Needed: the 850 mm beam of a gantry that guides a carriage and houses its belt. Three more tracks per machine share its cross-section, 182 m a year in all; of this length, 60. From the pulley axis, 8 mm hardened rods lie 19.5 mm to each side and 3.5 up, and must stay open outward for grooved rollers. A 15 mm toothed belt runs 15.9 up and returns 15.9 down. End housings take four M4 screws at each end, 20 to each side, 15.5 up and 21 down. The beam lies on its side. On its back, 26 mm from the axis, brackets centred 397 mm from mid-length each take two M5 screws 26 apart, and a cable tray takes M5 screws at -100, 100 and 300 mm from mid-length. Sensors clip anywhere along a flank. The carriage brings 120 N, and the beam should sag less than 0.2 mm.

Rod seats, belt channels and sensor slots all run the full length, and 182 m a year is enough for a die. So the section is extruded in 6063, 50 x 46 mm, and this length is sawn and tapped.

The upper belt lies in an open groove where the carriage can grip it. The return runs in a closed channel, away from dust. Each rod seat wraps past the rod's middle, and its lips are rolled down to hold it; 2.5 mm of rod stands out for the rollers. A T-slot in each flank takes the sensors.

On its side the section has roughly 2.5 x 10⁵ mm⁴. Between brackets 794 mm apart, 120 N sags it by 120 x 794³ / (48 x 70 000 x 2.5 x 10⁵) = 0.07 mm.

Four round ports run through the section, so the M4 threads at the ends need only a tap. The back wall is 7 mm thick, which gives the M5 screws nearly nine turns without a nut inside the belt channel.

CAD program (FreeCAD, mm):

```python
"""X profile, drawn belt up: x = 0 is one end, z = 0 the pulley axis. In the gantry it lies on its side, with +y up."""

import FreeCAD as App
import Part
from FreeCAD import Vector

X, Z = Vector(1, 0, 0), Vector(0, 0, 1)
CORE = {3: 2.5, 4: 3.3, 5: 4.2, 6: 5, 8: 6.8, 10: 8.5, 12: 10.2}
SLOT = {40: (8.2, 4.5, 20, 2.5, 12.2), 30: (8.2, 2.2, 16.6, 2.4, 9), 20: (6.2, 1.8, 11, 1.8, 6)}
MOD_W, MOD_LOW, MOD_TOP = 50, -26, 20
MOD_SIDE = MOD_W / 2
MOD_WAIST, MOD_GROOVE, MOD_FLOOR = (21, -4, 10.5), 16, 8.5
MOD_SLOT_Z = -11.5
MOD_PORTS = [(y, z) for y in (-20, 20) for z in (15.5, -21)]
ROD_D, ROD_Y, ROD_Z = 8, 19.5, 3.5
X_LENGTH = 850
ANGLE_X = 397
ANGLE_HOLES = 13
TRAY_X = 100
TRAY_HOLES = (-200, 0, 200)


def pins(points, along, d, length):
    return [Part.makeCylinder(d / 2, length, Vector(*p), along) for p in points]


def tapped(body, points, along, size, depth):
    """Tapped holes."""
    return body.cut(pins(points, along, size, depth))


def prism(points, length):
    """A closed outline of (y, z) points, extruded along x from x = 0."""
    corners = [Vector(0, y, z) for y, z in points]
    return Part.Face(Part.makePolygon(corners + corners[:1])).extrude(X * length)


def t_slot(series):
    """A T-slot whose mouth lies on the origin and opens toward +y."""
    mouth, lip, wide, upright, deep = SLOT[series]
    half = [(mouth / 2, 1), (mouth / 2, -lip), (wide / 2, -lip), (wide / 2, -lip - upright), (wide / 2 - (deep - lip - upright), -deep)]
    return [(-u, v) for u, v in half] + half[::-1]


def module_profile(length, back_holes=()):
    """The extrusion: belt groove on top, return channel inside, a rod seat and a T-slot on each flank."""
    waist, low, high = MOD_WAIST
    half = [(MOD_SIDE, MOD_LOW), (MOD_SIDE, low), (waist, low), (waist, high), (MOD_SIDE, high), (MOD_SIDE, MOD_TOP), (MOD_GROOVE, MOD_TOP), (MOD_GROOVE, MOD_FLOOR)]
    hollow = [(15, -19), (15, -5), (12.5, -2), (12.5, 5.5)]
    profile = prism(half + [(-y, z) for y, z in half[::-1]], length)
    profile = profile.cut(prism(hollow + [(-y, z) for y, z in hollow[::-1]], length))
    profile = profile.makeFillet(0.8, [e for e in profile.Edges if e.BoundBox.XLength > length / 2])

    cuts = [prism([(s * (MOD_SIDE + v), MOD_SLOT_Z + u) for u, v in t_slot(20)], length) for s in (-1, 1)]
    # extruded open; drawn with its lips rolled down on the rod
    cuts += pins([(0, -ROD_Y, ROD_Z), (0, ROD_Y, ROD_Z)], X, ROD_D, length)
    cuts += pins([(0, y, z) for y, z in MOD_PORTS], X, CORE[4], length)
    profile = profile.cut(cuts)

    profile = tapped(profile, [(0, y, z) for y, z in MOD_PORTS], X, 4, 12)
    profile = tapped(profile, [(length, y, z) for y, z in MOD_PORTS], -X, 4, 12)
    if back_holes:
        profile = tapped(profile, [(x, 0, MOD_LOW) for x in back_holes], Z, 5, 7)
    return profile.removeSplitter()


angles = [s * ANGLE_X + k * ANGLE_HOLES for s in (-1, 1) for k in (-1, 1)]

result = module_profile(X_LENGTH, [X_LENGTH / 2 + x for x in angles + [TRAY_X + x for x in TRAY_HOLES]])
Part.show(result)
```
